Bottom of a sliding pod in an eyelash curler; it also takes the lever's lift. Datum: pod underside, d forward, z up.

- Shell above: 31 mm wide, front at d 19.5, lower edge at z 1.65, sweeping up behind d 10 at 10.35 mm radius.
- Cover behind: its round wall, 21.2 mm in outer radius about d −17, starts at z 2.9; its floor ends at d 2.5.
- Two 1.7 mm screws, x ±11.1, z 7.4, clamp this part between faces at d 8.6 and 9.8.
- Drive pin, 2 × 5 mm, at d 12.9, z −9.5 at rest. It enters from the front on a 2 mm thick arm and swings 19.5° about d 27.7, z −7.
- The pad lies at d 2 to 7, about 45 mm above the pin.
- Frame: slot 5.5 mm wide, floor from z −12.8 at d 0 to −13.9 at d 24, where the pod rests. The spring's seat roofs its back up to d 7.6, from z −3.6 to −2.5, with a 3.86 mm hole at d 3.5.
- Spring: 4.2 mm bore, 8 mm long at rest, held by a 1.7 × 8 mm flanged screw.
- Lift: 18 N.
- 200,000 yearly.

All the clamping force enters here, so plate and stem are one ABS moulding, with slides for the lug holes and the drive slot.

The stem ends in two legs, about 1.2 mm thick at the pin, with the lever's arm between them. 18 N on two legs and a 2 mm pin is about 4 MPa. The slot through them is 2.2 mm wide and open to the front, so the pin can slide in. It slopes by 20°: friction of 0.2 takes off 11°, and the remaining 9° points the push at the pad. The soles match the sloping floor and form the rest stop.

Behind the legs a 3.7 mm post passes through the frame's hole and carries the spring. Its 1.35 mm pilot hole takes the flanged screw.

The plate is 1.3 mm thick. A 0.35 mm step on it, 0.7 mm in from the edge, meets the shell and leaves a narrow seam outside. Two lugs, 4.8 mm wide, stand up to the screws and carry the lift into the pod.

The part in CadQuery (millimetres):

```python
"""Base. Forward (d) is -y. PIVOT_Z, SLOT_Z, SEAT_Z and DRIVE_Z count from a level POD_Z below the pod's underside."""

import cadquery as cq
from math import cos, hypot, radians, sin, tan

SIDE = cq.Plane((0, 0, 0), (0, -1, 0), (-1, 0, 0))  # d, z
FAR = 80  # cutters run this far
DRAFT, RIB_DRAFT, PLAY, GAP = 1, 0.6, 0.2, 0.1
EYE_D = -17
PIVOT_D, PIVOT_Z, EAR_R = 27.7, 76.3, 4
HUB_D = 23.2
WEB_D = 7.6
SLOT_Z = (70.5, 69.4)
TOWER_D = 3.5
SEAT_Z = 79.7  # spring seat, which also guides the stem's post
SWING = 19.5  # takes up the pins' play and sinks the jaw a quarter of a millimetre into the pad
SLOT_SLOPE = 20  # the stem's slot aims the drive pin's push at the pad, so that the pod doesn't cock
NOSE_ARM = 15
NOSE_R = 2.6
NOSE_T = 2
DRIVE_PIN = (2, 5)
STEM_W, STEM_D, FOOT_D, FOOT_H, STEM_POST = 5, 13.5, 15.3, 6, 3.7
SPRING_L = 8
SCREW_L = 8
PILOT = 1.35
CLEAR = 2
TIP_ROOM = 0.7
POD_Z, POD_W, WALL = 83.3, 31, 1.3
BASE_T, SEAM, SEAM_DEEP, SWEEP_D, SWEEP_R, BASE_D = 1.3, 0.35, 0.7, 10, 12, 2.7
POD = [(16, 19.5, 16, 30, 5), (17.6, 19.1, 19.6, 30, 5), (19.2, 17.9, 23.2, 27, 5), (20.8, 15.7, 26.8, 24, 4.5),
       (22.4, 13.1, 30.2, 22.5, 3.6), (24, 10, 33, 21.4, 2.6)]
COVER_R = 20.1
COVER_T = 1.1
COVER_Z = 2.9
SCREW_X = 11.1
SCREW_Z = 7.4
LUG_W = 4.8
LUG_T = 1.2
BOARD_D = 9.8
NOSE = (-NOSE_ARM * cos(radians(SWING / 2)), -NOSE_ARM * sin(radians(SWING / 2)))
DRIVE_D = PIVOT_D + NOSE[0]
DRIVE_Z = PIVOT_Z + NOSE[1]
FLOOR_Z = BASE_T + SEAM
COVER_IN = COVER_R + COVER_T
SCREWS = [(-SCREW_X, SCREW_Z), (SCREW_X, SCREW_Z)]


def plan(z, d=0):
    """A level workplane: across, d."""
    return cq.Workplane(cq.Plane((0, -d, z), (-1, 0, 0), (0, 0, 1)))


def yoke_top(d):
    return PIVOT_Z + EAR_R / cos(radians(DRAFT)) + (PIVOT_D - d) * tan(radians(DRAFT))


def across(*points):
    """A side profile, run through the whole width."""
    return cq.Workplane(SIDE).polyline(points).close().extrude(FAR, both=True)


def drafted_block(width, d, depth, z, height, draft):
    """A block from d on, which narrows by its draft away from z."""
    slim = 2 * abs(height) * tan(radians(draft))
    return (
        plan(z, d + depth / 2)
        .rect(width, depth)
        .workplane(offset=height)
        .rect(width - slim, depth - slim)
        .loft(ruled=True)
    )


def drafted_slot(width, d0, d1, z, height, draft):
    """A round-ended block between two centres, which narrows by its draft away from z."""
    slim = 2 * abs(height) * tan(radians(draft))
    return (
        plan(z, (d0 + d1) / 2)
        .slot2D(d1 - d0 + width, width, 90)
        .workplane(offset=height)
        .slot2D(d1 - d0 + width - slim, width - slim, 90)
        .loft(ruled=True)
    )


def slot_floor():
    """All that lies under the floor of the frame's slot."""
    return across((0, 0), (FAR, 0), (FAR, SLOT_Z[1]), (HUB_D + 1, SLOT_Z[1]), (0, SLOT_Z[0]))


def pod_block(row, inset):
    """One section of the pod, so far inside its skin, as a block."""
    z0, d, z, face_r, corner_r = row
    half = POD_W / 2 - inset
    top = half - FAR * tan(radians(DRAFT))
    return (
        plan(-1)
        .polyline([(-half, 0), (half, 0), (top, FAR), (-top, FAR)])
        .close()
        .extrude(SWEEP_R)
        .intersect(plan(-1, hypot(d, z - z0) - face_r).circle(face_r - inset).extrude(SWEEP_R))
        .edges("|Z")
        .edges("<Y")
        .fillet(corner_r - inset)
    )


def under_pod(lift):
    """All that lies under the pod's bottom line, raised by lift; the line sweeps up toward the back."""
    r = SWEEP_R - lift
    slope = radians(RIB_DRAFT)
    d, z = SWEEP_D + r * sin(slope), SWEEP_R - r * cos(slope)
    return (
        cq.Workplane(SIDE)
        .moveTo(-FAR, SWEEP_R)
        .lineTo(SWEEP_D - r, SWEEP_R)
        .threePointArc((SWEEP_D - r * cos(radians(45)), SWEEP_R - r * sin(radians(45))), (d, z))
        .lineTo(FAR, z + (FAR - d) * tan(slope))
        .lineTo(FAR, SWEEP_R - FAR)
        .lineTo(-FAR, SWEEP_R - FAR)
        .close()
        .extrude(FAR, both=True)
    )


def foot_room():
    """What the legs leave free over their feet."""
    z = DRIVE_Z - POD_Z + FOOT_H
    return across((STEM_D, z), (STEM_D + FAR / 4, z - 2), (STEM_D + FAR / 4, FAR), (STEM_D, FAR))


def drive_slot():
    shift = FOOT_H / 2 - 3 * PLAY
    width = DRIVE_PIN[0] + PLAY
    return (
        cq.Workplane(SIDE)
        .center(
            DRIVE_D + shift * cos(radians(SLOT_SLOPE)),
            DRIVE_Z - POD_Z + shift * sin(radians(SLOT_SLOPE)),
        )
        .slot2D(FOOT_H + width, width, SLOT_SLOPE)
        .extrude(STEM_W, both=True)
    )


shoulder = yoke_top(0) + PLAY - POD_Z
sole, tip = SLOT_Z[1] - POD_Z, SEAT_Z - SPRING_L - POD_Z

# legs
body = drafted_block(STEM_W, WEB_D + PLAY, FOOT_D - WEB_D, 1, sole - 1, RIB_DRAFT)
body = body.cut(
    drafted_block(NOSE_T + PLAY, DRIVE_D - NOSE_R - 4 * PLAY, FOOT_D, shoulder - 2 * PLAY, sole, -RIB_DRAFT)
)
body = body.cut(foot_room()).cut(drive_slot())
body = body.cut(slot_floor().translate((0, 0, -POD_Z)))  # the soles are the open stop

body = body.union(
    drafted_slot(STEM_W - PLAY, TOWER_D, SWEEP_D, shoulder, COVER_Z - 2 * PLAY - shoulder, -RIB_DRAFT)
)

# spring post
post = (
    plan(shoulder, TOWER_D)
    .circle(STEM_POST / 2)
    .workplane(offset=tip - shoulder)
    .circle(STEM_POST / 2 - (shoulder - tip) * tan(radians(RIB_DRAFT)))
    .loft(ruled=True)
)
body = body.union(post)
body = body.cut(plan(tip, TOWER_D).circle(PILOT / 2).extrude(SCREW_L + TIP_ROOM))
body = body.intersect(under_pod(FLOOR_Z))

for inset, top in ((0, BASE_T), (SEAM_DEEP, FLOOR_Z)):  # plate, with a step for the shell
    plate = (
        pod_block(POD[0], inset)
        .cut(plan(-1).rect(FAR, 2 * BASE_D).extrude(SWEEP_R))
        .cut(plan(-1, EYE_D).circle(COVER_IN + PLAY + GAP).extrude(SWEEP_R))
        .intersect(under_pod(top))
        .cut(under_pod(0))
    )
    body = body.union(plate)

# the stem is cored out
core_d = WEB_D + 1.5
core_reach = STEM_D - STEM_W / 2 - core_d
body = body.cut(
    drafted_slot(STEM_W - 2 * WALL, core_d - core_reach, core_d + core_reach, shoulder + WALL, SCREW_Z, -DRAFT)
)

# lugs
lugs = (
    plan(1, BOARD_D - LUG_T / 2)
    .pushPoints([(x, 0) for x, _ in SCREWS])
    .rect(LUG_W, LUG_T + GAP)
    .extrude(SCREW_Z + LUG_W / 2 - 1, taper=RIB_DRAFT)
)
body = body.union(lugs)
body = body.cut(cq.Workplane("XZ").pushPoints(SCREWS).circle(CLEAR / 2).extrude(FAR / 2, both=True))

result = body
```
